- Fills one bay of a machine guard, so that people can see in but not reach in.
- The bay's clear opening is 690 mm wide and 1,968 mm high, framed by aluminium profiles.
- Each profile has a slot facing the opening, 8.2 mm wide at its mouth and 12.25 mm deep.
- The frame is assembled round the pane, which has no other support.
- It must stand a person's push and an occasional flying casting of 70 g.
- Foundry air, wiped with mild cleaners; 20 a year.

People must see through it and castings may hit it, so I choose polycarbonate. Glass would shatter, and acrylic cracks more easily.

Sheet that is truly 8 mm thick fits the 8.2 mm slot with little rattle and needs no gasket. Stock sheet may run 5% over, though, and at 8.4 mm it won't enter. So measure each sheet, and where it is over 8.1 mm, rout its edges down to 8 mm from one face, 13 mm wide all round, before it is fitted. The pane reaches 12 mm into the slots on all four sides, which makes it 714 x 1,992 mm. That deep hold keeps it from springing out when someone leans on the middle.

The price is room to grow. Only 0.5 mm is left over the height, and polycarbonate outgrows the aluminium by about 0.08 mm per kelvin here. Some 6 K above the temperature at assembly the pane begins to bow. I accept a slight bow rather than a shallower hold.

The outline is a plain rectangle, routed from sheet, with no holes to start cracks.

The model, in CadQuery:

```python
"""Front pane."""

import cadquery as cq

PROFILE = 40
PANE = 8
PANE_IN = 12
GUARD_UNDER, GUARD_TOP = 60, 2148
GUARD_HEIGHT = GUARD_TOP - GUARD_UNDER
FENCE_BAY = 690


def pane(width, height):
    """For a clear opening; it stands in the slots all round."""
    return (
        cq.Workplane("XY")
        .box(width + 2 * PANE_IN, height + 2 * PANE_IN, PANE)
        .translate((0, height / 2, 0))
    )


result = pane(FENCE_BAY, GUARD_HEIGHT - 3 * PROFILE)
```
